A self-winding watch has a rotor that swings on a small ball bearing behind the train bridge. This part carries the bearing. Heights are from the bridge's back face, outwards.

- Bridge: brass, 1.0 mm thick, with a 2.0 mm hole.
- Bearing: bore 1.8 mm, from 0.7 to 1.5 mm up. An M1 x 1.2 screw with a 2.4 mm head clamps its inner ring.
- The rotor's bore round the post is 2.4 mm.
- A flat lever turns round the post on the rotor's eccentric. Its ring reaches inwards to between 1.6 and 2.3 mm from the axis, and its near face is at 0.15 mm. It must be kept off the bridge.
- From the bridge's front, a 0.41 mm steel pivot that turns once a minute runs 0.38 mm deep on the same axis, almost unloaded.
- A 100 g knock on the rotor bends the post with 35 N mm.
- 50,000 a year.

Everything here is round and on one axis, so the post is turned from free-cutting brass bar in one chucking, drilled through and tapped.

The root is 2.04 mm and presses into the 2.0 mm hole. A flange 4.6 mm across and 0.1 mm thick stops it on the bridge and serves as the lever's seat, with 0.05 mm of play. A 2.2 mm neck leads to the bearing's shoulder at 0.7 mm and clears the rotor by 0.1 mm all round. The bearing's seat is 1.78 mm and ends 0.05 mm short of the bearing's face, so the screw clamps the ring and not the post.

The thread goes 1.55 mm deep. Beyond its drill hole, the last 0.55 mm stays at 0.45 mm bore and is the pivot's bearing.

The weakest section is the seat, 1.78 mm outside and 1.0 mm inside: 35 N mm over 0.50 mm³ is 70 MPa, which brass carries.

The model, in CadQuery:

```python
"""Rotor post. The bridge's back face is at z = -4.9 and outwards is -z, so a height h in the brief is z = -4.9 - h."""

import cadquery as cq

PLAY = 0.05
FINE_PLAY = 0.02
TIGHT = 0.02
NEEDLE_D = 0.4
BRIDGE_Z = -3.9
BRIDGE_T = 1
BRIDGE_BACK = BRIDGE_Z - BRIDGE_T
SCREW_D = 1
SCREW_PITCH = 0.25
PAWL_SEAT = 0.1
BEARING = (1.8, 6, 0.8)
BEARING_Z = -6.4
ROTOR_POST_D, POST_NECK_D, POST_FLANGE_D, POST_TAP_L, POST_HOLE_L = 2, 2.2, 4.6, 1.55, 1.9


def steps(*rows):
    """A round piece from rows of diameter, from, to."""
    piece = cq.Workplane("XY")
    for d, a, b in rows:
        piece = piece.union(cq.Workplane("XY", origin=(0, 0, a)).circle(d / 2).extrude(b - a))
    return piece


BEARING_FRONT = BEARING_Z + BEARING[2]
POST_END = BEARING_Z + PLAY  # short of the bearing's face, so that the screw clamps the inner ring
POST_STEPS = [(BEARING[0] - FINE_PLAY, POST_END, BEARING_FRONT), (POST_NECK_D, BEARING_FRONT, BRIDGE_BACK - PAWL_SEAT),
              (POST_FLANGE_D, BRIDGE_BACK - PAWL_SEAT, BRIDGE_BACK), (ROTOR_POST_D + 2 * TIGHT, BRIDGE_BACK, BRIDGE_Z)]

post = steps(*POST_STEPS).cut(
    steps((SCREW_D, POST_END, POST_END + POST_TAP_L), (SCREW_D - SCREW_PITCH, POST_END, POST_END + POST_HOLE_L), (NEEDLE_D + PLAY, POST_END, BRIDGE_Z))
)

result = post
```
